- Tells an inductive sensor that a sliding fork has reached the end of its stroke. With the rod uncoupled, it also keeps the fork level between its rails.
- Datum: the fork's pin, x to the rear, y from the rod line, z from the middle plane.
- Fork: flat side at z = 23.5, with M4 threads at x = 33, y = ±14.
- Sensor: face at z = 41, 10 mm wide, 3 mm range. At the end of the stroke its spot is at x = 39, y = -8 and must already have switched for 1 mm.
- Rails: running faces 44 mm apart. The track's floor is at z = 40.5.
- Free length: x = 22 (roller) to 53 (screw head).
- Load: the fork's weight only.
- Number: 600 a year, one for each side of the fork.

An inductive sensor sees any metal, but has its full range only on steel, and the load is trivial, so plain S235 flat bar does. It is milled to a block of 14 x 43 x 16.5 mm.

Each size answers one neighbour. The height of 16.5 mm brings the face to z = 40, which leaves 1 mm to the sensor, well inside its 3 mm range, and 0.5 mm to the track's floor. With the block centred on its screws at x = 33, the 14 mm length puts the rear edge at x = 40. That edge passes the sensor's spot 1 mm before the end of the stroke. The front edge stays 4 mm behind the roller.

Across the track, 43 mm leaves about 0.5 mm to each rail. It normally runs free, but catches the fork before it can tip far. The two M4 heads sit in counterbores 5 mm deep, so nothing stands proud toward the sensor.

The part in CadQuery (millimetres):

```python
"""Switch target. Its foot lies on z = 0, with the origin in the foot's middle: x = 33, y = 0, z = 23.5 from the brief's datum."""

import cadquery as cq

LEAD = 0.5  # lead-in chamfer of holes and small pieces

ROLLER_D = 44
TARGET_L = 14
TARGET_H = ROLLER_D - 1
TARGET_T = 16.5
TARGET_PITCH = 28
TARGET_CLEAR = (4.5, 8, 5)  # d, head, head_depth

target = (
    cq.Workplane("XY")
    .box(TARGET_L, TARGET_H, TARGET_T, centered=(True, True, False))
    .faces(">Z")
    .edges()
    .chamfer(LEAD)
    .faces(">Z")
    .workplane(origin=(0, 0, TARGET_T))
    .pushPoints([(0, s * TARGET_PITCH / 2) for s in (1, -1)])
    .cboreHole(*TARGET_CLEAR)
)

result = target
```
